- Closes the filler and the drain of a vacuum pump's oil case; the same part serves both. Each pump takes two, so 6,000 a year.
- Opened by hand or with a coin at oil changes, about twice a year.
- Case: M20 × 1.5 thread, right through the wall. It ends 9 mm below the outer face at the drain, and about 8 mm below it at the filler. The mouth has a recess 25.4 mm across and 1.5 mm deep for an O-ring 20 × 2.
- Around the filler is a well about 48 × 38 mm, between fins that rise 11 mm above the seat. The head should not stand out above them.
- The drain is on an upright, open face.
- Inside: mineral oil at 70 °C, at worst 90 °C, and up to 0.5 bar above the room.

The pressure is a small load: 0.05 N/mm² on the 25.4 mm recess is 25 N. What matters is hot oil, a good grip and a seal that can't be crushed, so a moulded plug in PA6-GF30 does the job. At 6,000 a year the thread is moulded too.

- **Seal:** the head is 28 mm across and lands on the case outside the recess. That stops the 2 mm O-ring at 1.5 mm, however hard the plug is turned.
- **Stem:** 9 mm long, so 7.5 mm of it, or five turns, engages below the recess at the drain. At the filler the last 1 mm stands free inside the case, and 6.5 mm engages, a little over four turns.
- **Core:** stem and head are hollow from below. A solid 20 mm stem would shrink and pull the thread out of shape. About 1.2 mm of wall remains under the thread's root.
- **Grip:** 16 ribs for the fingers, which have 10 mm on two sides of the well. A slot 2.5 mm wide and 1.5 mm deep takes a coin when the plug is tight.
- **Height:** 11 mm, level with the fins.

CAD program (CadQuery, mm):

```python
"""Oil plug."""

import cadquery as cq

PLUG_THREAD = 20
PLUG_D = 28
PLUG_H = 11
PLUG_STEM = 9
SLOT_DEEP = 1.5


def turned(points):
    """A solid about z from (radius, z) points."""
    return cq.Workplane("XZ").polyline(points).close().revolve(360, (0, 0, 0), (0, 1, 0))


def ribbed_head(r, high, bevel, ribs, rib_w):
    """Grip ribs run up the side and over the bevel."""
    core = turned([(0, 0), (r, 0), (r, 1.5), (r - 1.3, 1.5), (r - 1.5, high - 4.7), (r - bevel - 0.5, high), (0, high)])
    envelope = turned([(0, 0), (r - 0.05, 0), (r - 0.25, high - 4), (r - bevel, high), (0, high)])
    grip = (
        cq.Workplane("XY")
        .polarArray(r - bevel / 2, 0, 360, ribs)
        .rect(bevel + 2, rib_w)
        .extrude(high, taper=1.5)
    )
    return core.union(grip).intersect(envelope)


def plug_room():
    return turned([(0, -PLUG_STEM), (7.9, -PLUG_STEM), (7.75, PLUG_H - 4.5), (6.5, PLUG_H - 3), (0, PLUG_H - 3)])


stem = cq.Workplane("XY").circle(PLUG_THREAD / 2).extrude(-PLUG_STEM)
slot = (
    cq.Workplane("XY", origin=(0, 0, PLUG_H))
    .slot2D(17, 2.5)
    .extrude(-SLOT_DEEP, taper=3)
)

result = (
    ribbed_head(PLUG_D / 2, PLUG_H, 4, 16, 2.8)
    .union(stem)
    .cut(plug_room())
    .cut(slot)
)
```
